We need the top of the welded stand that carries a 180 kg palletizing arm. Take the arm's turning axis as datum.

The arm's base is 690 mm square over its feet, which are 30 mm thick. They have 23 mm holes for M20 at (±306, ±229) and (±229, ±306), and want a seat flat within 0.2 mm. Two locating pins with 20 mm shanks, 18 mm long, stand at (265, 265) and (−265, −265). Their 16 mm heads enter 16 mm holes in the feet. An earth strap ends at (−70, 365), beside the base.

Underneath are four 120 mm square tubes at 820 × 580 mm pitch, joined by 60 mm wide rails that touch your part.

The arm tips with up to 25 kN m. An overrun twists the base with 110 kN m about the vertical. People lean on the edges. The hall is dry and dusty. We build 400 a year.

The seat must be flat after welding, so the order of work matters more than the outline. The piece is plasma-cut from S235 plate, which welds readily to the tubes. Only then is it faced to 30 mm, tapped and reamed, so that weld distortion is cut away.

At 1,000 × 760 mm it stands 30 mm out past the legs on every side, which leaves room for a fillet weld underneath. The eight M20 threads go right through. The four at (±229, ±306) lie over the long rails, so there drill and tap run on through the rail's 5 mm upper wall. A 60 mm bolt, less 3 mm of washer and 30 mm of foot, engages 27 mm, or 1.35 diameters.

If the bolts alone took the overrun, each would carry 110 / (8 × 0.382) = 36 kN, or 147 MPa on 245 mm².

The pin holes are blind, 18.2 mm deep, so the base shuts the pins in. An M8 thread takes the earth strap. The upper and lower edges are chamfered 1.5 mm all round for hands, and the corners have a 15 mm radius.

The model, in FreeCAD:

```python
"""Riser top."""

import FreeCAD as App
import Part
from FreeCAD import Vector
from math import cos, radians, sin

ANCHOR_FAR, ANCHOR_NEAR = 306, 229
BASE_DOWEL_R = 375
DOWEL_SHANK_D, DOWEL_SHANK = 20, 18  # pressed into a blind hole, where the base shuts it in
BOND_X = -70
BOND_OUT = 365
RISER_TOP, RISER_TOP_THICK = (1000, 760), 30  # faced flat within 0.2, tapped and reamed, all after welding
RISER_EDGE = 1.5  # the chamfer on both its edges


def polar(radius, angle):
    return radius * cos(radians(angle)), radius * sin(radians(angle))


def drill(shape, *sets):
    """Cuts sets of holes, each (places, diameter, depth), down from the top face."""
    tools = [Part.makeCylinder(d / 2, depth, Vector(place.x, place.y, RISER_TOP_THICK), Vector(0, 0, -1))
             for places, d, depth in sets for place in places]
    return shape.cut(tools)


ANCHORS = [App.Rotation(Vector(0, 0, 1), turn).multVec(Vector(*spot, 0)) for turn in range(0, 360, 90) for spot in ((ANCHOR_FAR, ANCHOR_NEAR), (ANCHOR_NEAR, ANCHOR_FAR))]
BASE_DOWELS = [Vector(*polar(BASE_DOWEL_R, a), 0) for a in (45, 225)]
RISER_HOLES = [(ANCHORS, 20, RISER_TOP_THICK), (BASE_DOWELS, DOWEL_SHANK_D, DOWEL_SHANK + 0.2),
               ([Vector(BOND_X, BOND_OUT, 0)], 8, 16)]

length, width = RISER_TOP
part = Part.makeBox(length, width, RISER_TOP_THICK, Vector(-length / 2, -width / 2, 0))
part = part.makeFillet(15, [e for e in part.Edges if abs(e.CenterOfMass.z - RISER_TOP_THICK / 2) < 0.01])
# the holes are cut afterwards, and stay square
part = part.makeChamfer(RISER_EDGE, [e for e in part.Edges if abs(e.CenterOfMass.z - RISER_TOP_THICK / 2) > 0.01])
part = drill(part, *RISER_HOLES)

result = part
Part.show(result)
```
